- One side of a robot thumb's hollow middle segment. An opposite side closes on it at the thumb's mid-plane, and the linkage moves between them.
- Datum: knee axis on the mid-plane, in mm. Depths are measured from the mid-plane.
- Three 3 mm axles cross at (0, 0), (−5.9, 2.7) and (18.6, 18.2). Their ends lie at depths of 10.45, 10.5 and 6.95, tapped M1.6 for screws with heads 3.8 across and 0.8 high.
- A 2 mm pin at (−11.9, 4.6) ends at depth 6. An actuator's rod eye, 5 wide in all, pushes on it with up to 200 N, shared by both sides.
- Inside, a cheek plate reaches to depth 7.2 at the knee, a link to 8.5 at the second axle, and the thumb's tip bone to 4.
- Behind the knee is the shell of the thumb's base. At rest its rim passes about 1 mm from the segment's rear edge; at the back its inside is 7 mm deep out to 20.6 mm from the knee axis.
- Bending by 46.5° should not bare the rod.
- 500 a year; the segment is seen and touched.

Everything inside is already placed, so the segment is a skin round moving links, with holes held to the three axles. It is milled from 6061-T6 and anodised. Skin and axle holes are cut from outside in one set-up; the part is then turned over and hollowed.

The axle holes are reamed to 3 mm. Screw seats lie at depths of 10.5, 10.5 and 7 mm, in recesses 4.4 mm wide. The knee and tip axles end 0.05 mm short of their seats, so their screws draw the two sides together.

Inside, stepped pockets follow the plates: 7.3 mm deep for the cheek, 8.6 mm for the link and 4.1 mm for the tip bone. A further hollow to 6.6 mm saves weight. A boss 5 mm across is left round the push pin. Its blind hole holds 3.4 mm of pin: 100 / (2 × 3.4) = 15 MPa.

A curved hood, 20.6 mm from the knee axis, covers the rod from the back as the thumb bends. From the side the hood alone would miss the need: the rear edge draws away from the base shell, and at 46.5° about 9 mm of rod would show between them. So an apron runs on from the rear edge, inside the base shell, to an arc 18.2 mm from the knee axis. The rod's edge passes under the shell's rim at most 17.9 mm from that axis, so the apron hides it at every angle. It lies from 8.6 to 9.3 mm deep: 0.1 mm outside the link, and 0.3 mm inside the shell, whose inside is at least 9.6 mm deep there. The shell needs no cut.

The apron's underside is milled last, in light cuts. A fingertip's 10 N on its end, 10 mm out on a width of 8, gives 10 × 10 / (8 × 0.7² / 6) = 150 MPa, where 6061-T6 yields at 275. The designer of the opposite side is asked for the same apron, mirrored.

CAD program (CadQuery, mm):

```python
"""Lower thumb segment.

The knee axis stands at (66.2, 49) here, and the mid-plane is z = 0. The part is modelled above it and mirrored below, where a depth is -z.
"""

import math
import cadquery as cq

LEAD_IN = 0.3
PIN_D = 2


def polar(centre, radius, angle):
    return centre[0] + radius * math.cos(math.radians(angle)), centre[1] + radius * math.sin(math.radians(angle))


ROD_D = 5
AXLE_D = 3
KNEE_PIN = (66.2, 49)
CROSS_END = (60.3, 51.7)
TIP_PIN = (84.8, 67.2)
SEGMENT_ANGLE = 36
PUSH_PIN = polar(KNEE_PIN, 12.7, 159)
PLATE_T = 1.2
CROSS_Z = 7.3
CORE_W = 8
BOSS_TOP = 11.4
BOSS_SEAT = 10.5
TIP_SEAT = 7
RECESS_D = 4.4
SEGMENT_ROWS = [(-14, -3.8, 22.3, 10, (5, 3.6)), (5, -3.6, 21.9, 9.9, (4, 3.6)), (18, -1.4, 19.9, 8.8, (3.8, 3.6)), (34, 2.2, 17, 7.5, (5, 3.6))]
SEGMENT_EDGE = [(57.6, 76), (58.2, 66.6), (52.4, 62.6, 11), (48, 55, 8), (53.2, 46.6, 11), (63.4, 43.3, 11), (68.6, 45, 3), (73, 49), (80, 50), (92, 64), (88.8, 71, 3.6),
                (80.6, 72.2, 7), (76, 76.2), (75.4, 84)]
BOSS_EDGE = [(51.6, 56.4, 3), (56, 48.6, 8), (68.6, 42.8, 4.5), (73.2, 53.6, 7), (65, 63.4, 5.5)]
CREASE, CREASE_SLOPE = ((57, 63.6, 9.3), (75, 73.4, 8)), 48  # the ridge along the middle segment, and the flank that falls from it to the back


def peg(at, d, length):
    return cq.Workplane(origin=at).circle(d / 2).extrude(length)


def outline(corners):
    """A polygon; a third number rounds that corner."""
    sketch = cq.Sketch().polygon([c[:2] for c in [*corners, corners[0]]])
    for c in corners:
        if len(c) > 2:
            sketch = sketch.reset().vertices(cq.selectors.NearestToPointSelector((*c[:2], 0))).fillet(c[2])
    return sketch.reset()


def raise_z(sketch, z0, z1):
    return cq.Workplane(origin=(0, 0, z0)).placeSketch(sketch).extrude(z1 - z0)


def lobes(circles, height):
    """Tangents and arcs round circles (x, y, r), anticlockwise, raised from z = 0; r = 0 is a corner."""
    pairs = list(zip(circles, [*circles[1:], circles[0]]))
    normals = [math.degrees(math.atan2(b[1] - a[1], b[0] - a[0]) - math.acos((a[2] - b[2]) / math.dist(a[:2], b[:2]))) for a, b in pairs]
    path = cq.Workplane().moveTo(*polar(circles[0], circles[0][2], normals[-1]))
    for k, (c, following) in enumerate(pairs):
        come, go = normals[k - 1], normals[k]
        if c[2]:
            turn = (go - come) % 360
            path = path.threePointArc(polar(c, c[2], come + turn / 2), polar(c, c[2], go))
        path = path.lineTo(*polar(following, following[2], go))
    return path.close().extrude(height)


def section(x, y0, y1, z1, n):
    """The outline across x, above the mid-plane. n: 2 an ellipse, 5 nearly square, (toward y0, toward y1)."""
    y, half = (y0 + y1) / 2, (y1 - y0) / 2
    fine = []
    for k in range(401):
        t, p = k * math.pi / 400, n[k < 200]
        rise = abs(math.sin(t)) ** (2 / p) if 0 < k < 400 else 0
        fine.append(cq.Vector(x, y + half * math.copysign(abs(math.cos(t)) ** (2 / p), math.cos(t)), z1 * rise))
    run = [0]
    for a, b in zip(fine, fine[1:]):
        run.append(run[-1] + (b - a).Length)
    points = [fine[0]]
    for k in range(1, 12):
        s = run[-1] * k / 12
        i = max(j for j, d in enumerate(run) if d <= s)
        points.append(fine[i] + (fine[i + 1] - fine[i]) * ((s - run[i]) / (run[i + 1] - run[i])))
    points.append(fine[-1])
    ways = [cq.Vector(0, 0, way * run[-1] / 12) for way in (1, -1)]
    arch = cq.Edge.makeSpline(points, tangents=ways, parameters=list(range(13)), scale=False)
    return cq.Wire.assembleEdges([arch, cq.Edge.makeLine(cq.Vector(x, y0, 0), cq.Vector(x, y1, 0))])


def even(rows, count=20):
    """Rows at even steps, on curves that pass through the given ones and never overshoot them."""
    flat = [(*r[:4], *r[4]) for r in rows]
    steps = [math.hypot(b[0] - a[0], max(abs(v - u) for u, v in zip(a[1:4], b[1:4]))) for a, b in zip(flat, flat[1:])]
    rates = [[(v - u) / h for u, v in zip(a, b)] for a, b, h in zip(flat, flat[1:], steps)]
    slopes = [rates[0], *([2 * p * q / (p + q) if p * q > 0 else 0 for p, q in zip(a, b)] for a, b in zip(rates, rates[1:])), rates[-1]]
    out = []
    for i in range(count):
        s, k = i * sum(steps) / (count - 1), 0
        while k < len(steps) - 1 and s > steps[k]:
            s, k = s - steps[k], k + 1
        t, h = s / steps[k], steps[k]
        r = [(1 + 2 * t) * (1 - t) ** 2 * a + t * (1 - t) ** 2 * h * p + t * t * (3 - 2 * t) * b + t * t * (t - 1) * h * q for a, b, p, q in zip(flat[k], flat[k + 1], slopes[k], slopes[k + 1])]
        out.append((*r[:4], (r[4], r[5])))
    return out


def body(rows):
    """A smooth solid along x through rows (x, y0, y1, z1, n), above the mid-plane."""
    return cq.Workplane(obj=cq.Solid.makeLoft([section(*r) for r in even(rows)]))


HOOD_R, HOOD_Z, PUSH_BOSS_Z, SEGMENT_HOLLOW = 20.6, 5.4, ROD_D / 2 + 0.1, 6.6
APRON_R, APRON_Z, APRON_T = 18.2, CROSS_Z + PLATE_T + 0.1, 0.7  # slides between the cross link and the base shell

hood = [(*polar(KNEE_PIN, HOOD_R, 104), 0), (*polar(KNEE_PIN, HOOD_R - 18, 134), 18), (*polar(KNEE_PIN, HOOD_R, 163), 0), (56, 54, 0)]
room = [(42, 52), (50, 40), (76, 40), (81.2, 56.6), (79.4, 58.4, 1), (84.4, 64, 1), (92, 60), (92, 74), (76, 77), (60, 68.4, 5), (50.8, 61.8, 12), (47.6, 54)]
pocket = (
    raise_z(outline(room), 0, CORE_W / 2 + 0.1)
    .union(raise_z(outline([(62, 50), (70, 48), (80, 62, 3.1), (76.5, 72, 3.1), (56.5, 61, 3.1)]), 0, SEGMENT_HOLLOW))
    .cut(peg((*PUSH_PIN, PUSH_BOSS_Z), ROD_D, HOOD_Z))
    .union(lobes([(*KNEE_PIN, 3.6), (56, 46, 0), (56, 38, 0), (83, 38, 0)], CROSS_Z))
    .union(lobes([(*CROSS_END, 3.2), (49, 41, 0), (68, 40, 0)], CROSS_Z + PLATE_T + 0.1))
)
boss = raise_z(outline(BOSS_EDGE), 3, BOSS_TOP).faces(">Z").edges().chamfer(1.7)
apron = peg((*KNEE_PIN, APRON_Z), 2 * APRON_R, APRON_T).intersect(
    raise_z(outline([(46, 53), (46, 36.2), (58.5, 36.2, 1.5), (58.5, 46.2), (52, 53)]), 0, 15)
)

ridge = cq.Vector(CREASE[1]) - cq.Vector(CREASE[0])
flank = (
    cq.Workplane(cq.Plane(CREASE[0], ridge, ridge.cross(cq.Vector(0, 0, 1).cross(ridge))))
    .transformed(rotate=(-CREASE_SLOPE, 0, 0))
    .box(80, 30, 10, centered=(True, True, False))
)
segment = (
    body(SEGMENT_ROWS)
    .rotate((0, 0, 0), (0, 0, 1), SEGMENT_ANGLE)
    .translate((*KNEE_PIN, 0))
    .intersect(raise_z(outline(SEGMENT_EDGE), -1, 15))
    .cut(flank)
    .union(boss)
    .union(lobes(hood, HOOD_Z))  # covers the rod from the back when the thumb bends
    .union(apron)  # covers it from the side
    .cut(pocket)
)

# axle holes, each with a recess above its seat
for at, seat in [(KNEE_PIN, BOSS_SEAT), (CROSS_END, BOSS_SEAT), (TIP_PIN, TIP_SEAT)]:
    segment = segment.cut(peg((*at, seat), RECESS_D, 1.2)).cut(peg((*at, seat), AXLE_D, -3.3))

# blind reamed hole for the push pin, with its pilot and lead-in
push = (*PUSH_PIN, PUSH_BOSS_Z)
sink = PIN_D + LEAD_IN
segment = (
    segment.cut(peg(push, PIN_D, 3.5))
    .cut(peg(push, PIN_D - 0.15, 3.5 + 0.6))
    .cut(cq.Workplane(obj=cq.Solid.makeCone(sink / 2, 0, sink / 2, pnt=cq.Vector(*push))))
)

result = segment.mirror("XY")
```
